A strapping machine draws its strap from a reel below a steel deck. Three identical supports under that deck carry the strap's guide parts. Design the support.

- The axis it carries lies 37 mm below the deck's underside.
- Two supports face each other and hold a swinging brake shaft. At each end a screw with a 6 mm shoulder, 8 mm long, turns in the support.
- The third holds a fixed roller axle by its M6 thread and a nut. The strap's centre runs 16 mm from the support's face.
- If the coil jams, the feed can pull the strap with 500 N. As the strap turns through 45° on the roller, this puts about 350 N sideways, along the support's face, and 150 N upward on the axle. The brake then pulls one of its supports down with 800 N.
- 3,000 are needed a year, for dry indoor use.

One shape has to serve as a pivot and as an axle mount, so it gets a single 6.4 mm hole. That is a loose fit for the 6 mm shoulder, which only swings, and a clearance hole for the M6 thread.

The support is an L of 3 mm mild steel, laser-cut and folded once, with its 22 mm top flange welded to the deck. The upright is 32 mm wide. A jammed coil bends it in its own plane with 350 N x 37 mm = 13 Nm, or 25 MPa. The strap's offset twists it with 350 N x 17.5 mm = 6.1 Nm, about 64 MPa in shear, and the upward 150 N bends it flatwise to 55 MPa. The brake's 800 N gives 10 MPa beside the hole, but it also prises the flange off the deck. Welded along its free edge alone, 20.5 mm from the upright's middle, the flange would bend with 800 N x 20.5 mm = 16.4 Nm, or 340 MPa, and yield. So it must be welded along the fold as well, above the upright, with the bead not proud of the upright's face. S235 then needs no gusset here.

The plate ends 14 mm below the axis, and its lower corners are rounded to 8 mm. At 3 mm it also leaves the 8 mm shoulder free end play.

The part in CadQuery (millimetres):

```python
"""Hanger. Carries an end of the brake shaft, or the turning roller, under the deck.

The origin lies on the hole's axis, in the upright's face; z points up, and the deck's underside is at z = 37.
"""

import cadquery as cq

HOUSING_Z = 572
PLATE_T = 3
HANGER_Z = 535

top = HOUSING_Z - HANGER_Z

hanger = (
    cq.Workplane("YZ")
    .polyline([
        (0, -14),
        (PLATE_T, -14),
        (PLATE_T, top - PLATE_T),
        (22, top - PLATE_T),
        (22, top),
        (0, top),
    ])
    .close()
    .extrude(32 / 2, both=True)
)

# the bend, inside and outside
hanger = hanger.edges(
    cq.selectors.NearestToPointSelector((0, PLATE_T, top - PLATE_T))
).fillet(PLATE_T)
hanger = hanger.edges("|X and <Y and >Z").fillet(2 * PLATE_T)

# the lower corners
hanger = hanger.edges("|Y and <Z").fillet(8)

hanger = hanger.faces("<Y").workplane(origin=(0, 0, 0)).hole(6.4)

result = hanger
```
